This part joins the slide of a toy crane's claw to one jaw, so that pushing the slide shuts the jaw. The datum is the jaw's pivot, with x forward and y outward.

1. The slide's peg moves along y = 0, from x = -54.2 (open) to -20.1 mm (shut).
2. The jaw's pin is then at (-15.7, 32.8) and (20.5, 30.0) mm.
3. Peg and pin are flat, 5 x 3 mm in section, and turn in the part.
4. The space for it is 3.3 mm high, between the bed and the jaw.
5. In that space a washer 11 mm in diameter sits on the jaw's pivot, and an edge of the slide follows 6.5 mm behind the peg.
6. A hard push of 30 N is shared by two such parts, at up to 46° from the slide's line.

Bare surfaces, no lubricant, indoor use. 20,000 a year.

Both end positions give the same distance between peg and pin: shut, √(40.6² + 30²) = 50.5 mm. That is the hole spacing. In a space 3.3 mm high, 3 mm MDF leaves 0.3 mm to slide in, and a laser cuts the outline and both holes together.

A flat pin of 5 x 3 mm measures 5.8 mm over its corners, so it turns in a 6.3 mm hole with about half a millimetre of play.

The washer limits the width. With the jaw shut, the link's centre line passes 11.9 mm from the pivot; less the washer's 5.5 mm, 6.4 mm remains. An 11 mm wide link takes 5.5 of it, and its round ends also clear the slide's edge by 1 mm.

The load is 15/cos 46° = 22 N. Beside a hole there are two walls of 2.35 x 3 mm, so the stress is 1.6 N/mm². Buckling would take some 240 N.

CAD program (build123d, mm):

```python
"""Link. Its origin is the middle of the peg's hole, not the jaw's pivot; x runs to the hole for the jaw's pin, and z = 0 is halfway through the board."""

import math
from build123d import *

SHEET = 3
BEARING_PLAY = 0.5
PIN_W = 5
PIN_HOLE = round(math.hypot(PIN_W, SHEET) + BEARING_PLAY, 1)
LINK_L, LINK_W = 50.5, 11


def board(thickness=SHEET):
    """Gives the sketch the board's thickness, half to each side."""
    extrude(amount=thickness / 2, both=True)


with BuildPart() as link:
    with BuildSketch():
        with Locations((LINK_L / 2, 0)):
            SlotCenterToCenter(LINK_L, LINK_W)
        with Locations((0, 0), (LINK_L, 0)):
            Circle(PIN_HOLE / 2, mode=Mode.SUBTRACT)
    board()

result = link.part
```
